Design the plate that holds a 28 mm square motor to the end of a slide's base and keeps its screw shaft true. Sizes count from the shaft's axis and the motor's front face.

- Motor: centring boss 22 across, 2 high; four M2.5 threads, 4 deep, on a 23 mm square. The 6 mm screw shaft passes through.
- Base: flat seat 14.5 below the axis, 29.5 wide, from 0 to 5.5. There two walls, each 2 thick and flush with the base's sides, end in square faces 7.8 high.
- From the seat rise two M3 screws, 15 apart, reaching 4.6, and a central 2 mm dowel, reaching 2.3. All are 3.25 from the motor's face.
- A carriage runs up against the far face, so nothing may stand out there.
- Thrust: 45 N along the shaft, either way; 60 N toward the motor when the carriage is driven into the far stop.
- Room: up to 17 above the axis.
- Clean indoor use; 3,000 a year.

The boss, the base's seat, the dowel and the walls' ends fix where the motor sits, so the faces that meet them matter most. I mill the plate from 6061-T6 with foot, boss seat and motor holes in one set-up, then anodise it.

The plate fills the 5.5 mm seat. A 22.02 bore, 2.3 deep, takes the boss. A slot 2.02 wide, open to the far face, fits over the dowel.

The upper motor screws get counterbores 5 across and 2.8 deep. These reach 14.0 above the axis, so the plate goes to 14.4 and keeps a 0.4 wall. The same counterbores at the lower screws would touch the M3 threads, whose edge is also 9.0 from the centre line. Those holes are countersunk, under a recess 0.5 deep that keeps the heads below the face where the base's walls press.

The M3 threads run out into two 5 mm pockets at the boss seat's rim, which gives the tap a clear exit. A 7 mm hole clears the shaft by 0.5 all round.

CAD program (build123d, mm):

```python
"""Motor plate."""

import math
from build123d import *

WIDTH = 29.5
STEP = 4.5  # the plate's seat; STEP, AXIS and MOTOR_PLATE_TOP count from the base's underside
AXIS = 19  # height of the lead screw
LEAD_IN = 0.3  # chamfer at seats and spigots
TAP_DRILL = {2.5: 2.05, 3: 2.5, 4: 3.3}
CLEARANCE = {2.5: 2.8, 3: 3.4}
COUNTERBORE = {2.5: 5, 3: 5.9}
DRILL_POINT = 140
UNDER_TAP = 0.8  # drilled hole beyond a blind thread
PLATE = 5.5
MOTOR_PLATE_TOP, MOTOR_PLATE_R = 33.4, 2  # 0.4 above the motor, so that a wall stays at the counterbores
PLATE_SCREW_IN, PLATE_SCREW_PITCH = 3.25, 15
PLATE_THREAD = 6.5
SLOT_W, SLOT_DEEP, SLOT_PAST = 2.02, 2.6, 0.25  # the dowel's slot centres a plate, and the base's step squares it
PILOT_SEAT_D, PILOT_SEAT_DEEP = 22.02, 2.3  # takes a NEMA 11 pilot 22 x 2, even a sharp one
TAP_ROOM_D, TAP_ROOM_DEEP, TAP_ROOM_UP = 5, 4.8, 7  # the motor plate's foot threads run out into these, beside the seat
SCREW_WAY = 7  # where the lead screw passes the motor plate and the carriage
MOTOR_SCREW_SINK = 2.8
COUNTERSINK_D, RIM_SINK = 4.9, 0.5  # the lower motor screws' countersinks lie under a shallow counterbore, so that their heads stay clear of the base's walls
MOTOR_PITCH = 23


def grid(along, across, centre=0):
    return [(centre + i * along / 2, j * across / 2) for i, j in ((-1, -1), (1, -1), (1, 1), (-1, 1))]


TAP_ROOM_SPOTS = [(side * PLATE_SCREW_PITCH / 2, STEP - AXIS + TAP_ROOM_UP) for side in (-1, 1)]
MOTOR_SPOTS = grid(MOTOR_PITCH, MOTOR_PITCH)
LOWER_MOTOR_SPOTS, UPPER_MOTOR_SPOTS = MOTOR_SPOTS[:2], MOTOR_SPOTS[2:]
HANGING = (Align.CENTER, Align.CENTER, Align.MAX)


def point_length(d):
    return d / 2 / math.tan(math.radians(DRILL_POINT / 2))


def turned(*outline):
    """A solid of revolution about z from (radius, z) corners."""
    with BuildPart() as solid:
        with BuildSketch(Plane.XZ):
            Polygon(*outline, align=None)
        revolve(axis=Axis.Z)
    return solid.part


def blind_thread(d, deep):
    """What drill and tap take out below z = 0."""
    core, drilled = TAP_DRILL[d] / 2, deep + UNDER_TAP
    return turned((0, 0), (d / 2, 0), (d / 2, -deep), (core, -deep), (core, -drilled), (0, -drilled - point_length(2 * core)))


def seat(d, deep):
    """A flat-bottomed bore below z = 0, with its lead-in."""
    return turned((0, 0), (d / 2 + LEAD_IN, 0), (d / 2, -LEAD_IN), (d / 2, -deep), (0, -deep))


def foot_cuts():
    """A plate's two M3 holes and its dowel's slot. A plate's origin is on the screw's axis, in its outer face; y is up, z outward."""
    with BuildPart() as cuts:
        with BuildSketch():
            with Locations((0, SLOT_PAST - PLATE / 2)):
                SlotCenterToCenter(PLATE, SLOT_W, rotation=90)
        extrude(amount=-SLOT_DEEP)
        with BuildSketch():
            with Locations((0, SLOT_PAST - PLATE / 2)):
                SlotCenterToCenter(PLATE, SLOT_W + 2 * LEAD_IN, rotation=90)
        extrude(amount=-LEAD_IN, taper=45)
        with GridLocations(PLATE_SCREW_PITCH, 0, 2, 1):
            add(blind_thread(3, PLATE_THREAD))
    return Location((0, STEP - AXIS, -PLATE_SCREW_IN), (90, 0, 0)) * cuts.part


with BuildPart() as plate:
    with BuildSketch() as outline:
        with Locations((0, STEP - AXIS)):
            Rectangle(WIDTH, MOTOR_PLATE_TOP - STEP, align=(Align.CENTER, Align.MIN))
        fillet(outline.vertices().group_by(Axis.Y)[-1], MOTOR_PLATE_R)
    extrude(amount=-PLATE)
    add(seat(PILOT_SEAT_D, PILOT_SEAT_DEEP), mode=Mode.SUBTRACT)
    with Locations(*TAP_ROOM_SPOTS):
        Cylinder(TAP_ROOM_D / 2, TAP_ROOM_DEEP, align=HANGING, mode=Mode.SUBTRACT)
    Hole(SCREW_WAY / 2)
    with Locations(*[Location((x, y, -PLATE), (180, 0, 0)) for x, y in UPPER_MOTOR_SPOTS]):
        CounterBoreHole(CLEARANCE[2.5] / 2, COUNTERBORE[2.5] / 2, MOTOR_SCREW_SINK)
    with Locations(*[Location((x, y, -PLATE), (180, 0, 0)) for x, y in LOWER_MOTOR_SPOTS]):
        Cylinder(COUNTERBORE[2.5] / 2, RIM_SINK, align=HANGING, mode=Mode.SUBTRACT)
        with Locations((0, 0, -RIM_SINK)):
            CounterSinkHole(CLEARANCE[2.5] / 2, COUNTERSINK_D / 2, counter_sink_angle=90)
    add(foot_cuts(), mode=Mode.SUBTRACT)

result = plate.part
```
